- A short mast on the lid of a tiller's auger cage, which carries an inclination sensor in a round cap.
- Datum: the lid's top face, 3.04 mm mild steel plate.
- Cap: bore 60.2 mm, slipped over the mast's top. Its lower rim is 137 mm above the datum, and a ledge inside it rests on the mast at 168 mm.
- An M5 set screw in the cap presses on the mast 17 mm below the mast's top.
- Load: a snagged sensor lead can pull sideways with 200 N where it leaves the sensor's top, 239 mm above the lid.
- The mast must stay square to the lid, or the sensor reads wrong. Rain and mud.
- 20 a year.

The cap's bore calls for a 60 mm outside diameter, and its ledge for a length of 168 mm. A stock tube gives the length with two square saw cuts, but not surely the fit: a 60 mm precision tube may measure 60.25 mm, and paint comes on top, while the bore is 60.2 mm. So the top 31 mm must be linished to 60.1 mm at most, masked when the mast is painted, and greased before the cap goes on. The square lower end also sets the mast upright on the lid for welding.

That leaves the wall, which is 1.5 mm. A 200 N pull on the lead makes 48 N·m at the lid, or about 12 MPa in the tube, so strength does not decide it. The tube weighs under 0.4 kg, which matters because it rides on the part of the machine that is lifted on every stroke. It needs no hole, as the set screw bears on its outside.

CAD program (CadQuery, mm):

```python
"""Shaft cover."""

import cadquery as cq

# Shaft cover
d = 60
wall = 1.5
length = 168

result = (
    cq.Workplane("XY")
    .circle(d / 2)
    .circle(d / 2 - wall)
    .extrude(length)
)
```
